This piece carries a robot joint's torque, 150 N m at peak, from its gear into the next link. At the arm's base it also bears the shoulder joint's 150 N m as a tilting moment. 150 a year.

Datum: the joint's axis, and the end face of the next link's collar; up is toward the gear.

- Collar: bore 96, 11 deep. Eight radial M4 screws lie 6 below the face, the first at 22.5°, and a slot for a 4 mm dowel at 0°.
- Gear ring: 85 outside, lower face at +1.5, takes sixteen M4 screws on a 77 circle.
- Inside the ring a flexible cup, 61 inside and 62.2 outside, ends at +2.5 and must not be touched. Outside it a fixed bearing ring begins at +5.5. The heads of its twelve M4 screws, 7 across on a 102 circle, reach down to +1.5.
- A wire tube, 15 mm across, is pressed in from the gear's side as far as a shoulder at −3.5. Above that sits a shaft seal, 28 outside and 4 high. It runs on the motor's hollow shaft, 22 across, which ends at −3.

Grease above, wires below.

All fits share one axis, so the flange is turned from 6061, then drilled. Its 95.95 mm spigot fills the collar's depth. A 2 mm high rim centres the gear ring, which rests on a pad 1 mm above the disc. Inside the pad the disc lies 2 mm below the flexible cup, and the rim ends 2 mm below the bearing ring. The rim also stays 2 mm inside the heads of that ring's screws, and the disc 1 mm below them.

The sixteen screws enter from below. Their heads sink into 4.5 mm deep counterbores, 0.5 mm inside the underside, and 8 mm of metal remains under them.

The radial threads are 11.5 mm deep and run between the counterbores. For this the sixteen holes are turned by half a pitch, which leaves 1.5 mm of wall. At 48 mm radius, 150 N m puts 390 N on each radial screw, about 45 MPa. The tilting moment adds up to 780 N along the axis, with no help counted from the collar's shoulder. Together that is 870 N, about 100 MPa; stainless A2-70 screws yield in shear near 260 MPa. A dowel, 8 mm deep in the flange, sets the angle.

The centre has the 15 mm bore for the wire tube and the seal's 28 mm seat above it, so that grease stays on the gear's side. The seat's floor lies 0.5 mm below the motor's shaft.

The part in build123d (millimetres):

```python
"""Large output flange. Up is toward the gear; the collar's end face, zero in the brief, lies at z = -63.5 here."""

import math
from functools import cache
from typing import NamedTuple
from build123d import *

CLEAR = {2.5: 2.9, 3: 3.4, 4: 4.5, 5: 5.5, 6: 6.6, 8: 9, 10: 11, 14: 15.5}  # clearance holes
SLIP = 0.05
LEAD_IN = 0.5


class Collar(NamedTuple):
    """A link's end: it takes a spigot, clocked by a dowel and held by radial countersunk screws under a rubber band."""

    d: float
    bore: float
    depth: float
    way: float  # bore behind the shoulder
    band: float
    screw: float
    screw_l: float
    screws: int
    screw_at: float  # from the end face
    dowel: tuple  # diameter and length


class Drive(NamedTuple):
    """One size of joint. Its axis is z, the output looks down, the branch along +x."""

    name: str
    collar: Collar
    d: float
    wall: float
    face: float  # z of the housing's output face
    reach: float  # x of the branch's end
    rim: float  # z at which the slanted rim and the cap's top cross the axis
    top: float
    top_slope: float
    cap_wall: float
    cap_r: float
    cap_screw: float
    lug_r: float
    # What follows is inside
    gear_d: float
    gear_h: float
    gear_pcd: float
    gear_screws: int
    spline_screws: int
    gear_screw: float
    gear_screw_l: float
    spline_d: float
    spline_h: float
    spline_pcd: float
    spline_screw_l: float
    flex_d: float
    ring_d: float
    ring_h: float
    sleeve_d: float
    stator_d: float
    stator_h: float
    rotor_d: float
    rotor_bore: float
    bearing: tuple  # bore, outside, width, inner ring's outside
    shaft_bore: float
    wave_press: float
    seal: tuple  # shaft, outside, width
    tube_bearing: tuple  # as the rotor's
    tube_bore: float
    brake_d: float
    post_pcd: float
    lead_way: tuple  # the sleeve's hole that the stator's plug passes: radius and diameter
    board_d: float
    terminal_r: float
    lug_l: float
    socket_r: float
    phase_d: float

    @property
    def tube_d(self):
        return self.tube_bearing[0]

    @property
    def gear_top(self):
        return self.face + 1 + self.gear_screw + self.gear_h

    @property
    def seat(self):
        return self.gear_top + ADAPTER_T + SLEEVE_FLANGE_T

    @property
    def stator_z(self):
        return self.seat + 6

    @property
    def rear_bearing_z(self):
        return self.stator_z + self.stator_h + 5

    @property
    def end(self):
        return self.rear_bearing_z + self.bearing[2] + 4.5

    @property
    def shaft_top(self):
        return self.end + BRAKE_H + SEAM + ENCODER_T

    @property
    def board_z(self):
        return self.end + BRAKE_EAR_T + POST_L


LARGE_COLLAR = Collar(d=112, bore=96, depth=11, way=86, band=11, screw=4, screw_l=16, screws=8, screw_at=6, dowel=(4, 10))
LARGE = Drive("Large", LARGE_COLLAR, d=118, wall=5, face=-63, reach=74.5, rim=34, top=61, top_slope=9, cap_wall=2.5, cap_r=8, cap_screw=3, lug_r=48.5,
              gear_d=110, gear_h=30, gear_pcd=102, gear_screws=12, spline_screws=16, gear_screw=4, gear_screw_l=50, spline_d=85, spline_h=9, spline_pcd=77, spline_screw_l=25, flex_d=61,
              ring_d=88, ring_h=14, sleeve_d=82, stator_d=76, stator_h=20, rotor_d=52, rotor_bore=30, bearing=(25, 37, 7, 28.8), shaft_bore=18, wave_press=0.04,
              seal=(22, 28, 4), tube_bearing=(15, 21, 4, 17), tube_bore=13, brake_d=54, post_pcd=62, lead_way=(28.5, 15), board_d=82, terminal_r=28, lug_l=14, socket_r=31, phase_d=1.8)
SEAM = 0.5
SINK = 0.3
ADAPTER_T = 4
SLEEVE_FLANGE_T = 3
BRAKE_H = 11
BRAKE_EAR_T = 3
POST_L = 16
ENCODER_T = 2.5


def polar(r, angle):
    return r * math.cos(math.radians(angle)), r * math.sin(math.radians(angle))


def circle_of(pcd, count, start=0):
    return [polar(pcd / 2, start + 360 * k / count) for k in range(count)]


def chamfered(profile):
    """The points of a profile; a third number on a point is a chamfer there."""
    points = []
    for before, here, after in zip(profile[-1:] + profile[:-1], profile, profile[1:] + profile[:1]):
        if len(here) == 2:
            points.append(here)
            continue
        for other in (before, after):
            share = here[2] / math.dist(here[:2], other[:2])
            points.append((here[0] + share * (other[0] - here[0]), here[1] + share * (other[1] - here[1])))
    return points


def turn(profile, at=(Location(),), mode=Mode.ADD):
    """Revolves a profile of (radius, z) about the z axis of each place."""
    with BuildSketch(Plane.XZ) as section:
        Polygon(*chamfered(profile), align=None)
    solid = revolve(section.sketch, Axis.Z, mode=Mode.PRIVATE)
    add([place * solid for place in at], mode=mode)


def pins(d, points, z0, z1, plane=Plane.XY, mode=Mode.ADD):
    with BuildSketch(plane.offset(z0)) as circles:
        with Locations(*points):
            Circle(d / 2)
    extrude(circles.sketch, z1 - z0, dir=plane.z_dir, mode=mode)


def holes(d, points, z0, z1, plane=Plane.XY):
    pins(d, points, z0, z1, plane, Mode.SUBTRACT)


CENTRE = [(0, 0)]


def radial_places(c, radius):
    """The places of a collar's screws at a radius, z outward. The collar's end face is z = 0."""
    return [Rot(0, 0, 360 * (k + 0.5) / c.screws) * Pos(radius, 0, -c.screw_at) * Rot(0, 90, 0) for k in range(c.screws)]


def dowel_place(c):
    """Where the dowel enters a spigot, z outward."""
    return Pos(c.bore / 2, 0, -c.screw_at) * Rot(0, 90, 0)


def dowel_depth(c):
    return c.dowel[1] - 2


def tap_spigot(c, at, depth):
    """The radial threads and the dowel's hole of a spigot that sits in a collar whose end face lies at a place."""
    turn([(0, 1), (c.screw / 2, 1), (c.screw / 2, -depth), (0, -depth)], [at * p for p in radial_places(c, c.bore / 2)], Mode.SUBTRACT)
    holes(c.dowel[0], CENTRE, -dowel_depth(c), 1, Plane(at * dowel_place(c)))


def spline_holes(s):
    return circle_of(s.spline_pcd, s.spline_screws, 180 / s.collar.screws + 180 / s.spline_screws)  # clear of the radial screws


def output_flange_profile(s):
    c, z0, pad, (_, seal, seal_w) = s.collar, s.face - SEAM - s.collar.depth, s.face + 1, s.seal
    bore, pilot, relief = s.tube_d / 2, (s.spline_d + SLIP) / 2, s.flex_d / 2 + 1.5
    return [(bore, z0, LEAD_IN), ((c.bore - SLIP) / 2, z0, LEAD_IN), ((c.bore - SLIP) / 2, s.face, SINK), (pilot + 3, s.face), (pilot + 3, pad + 2), (pilot, pad + 2, SINK), (pilot, pad), (relief, pad), (relief, s.face),
            (seal / 2, s.face, SINK), (seal / 2, s.face - seal_w), (bore, s.face - seal_w, 0.2)]


def spline_screw_z(s):
    return s.face - SEAM - s.collar.depth + s.gear_screw + 0.5


def output_thread(c):
    return c.screw_l - (c.d - c.bore) / 2 + 3.5


@cache
def make_output_flange(s):
    c = s.collar
    with BuildPart() as output:
        turn(output_flange_profile(s))
        holes(CLEAR[s.gear_screw], spline_holes(s), s.face - 20, s.face + 1)
        holes(2 * s.gear_screw, spline_holes(s), s.face - 20, spline_screw_z(s))
        tap_spigot(c, Pos(0, 0, s.face - SEAM), output_thread(c))
    return output.part


result = make_output_flange(LARGE)
```
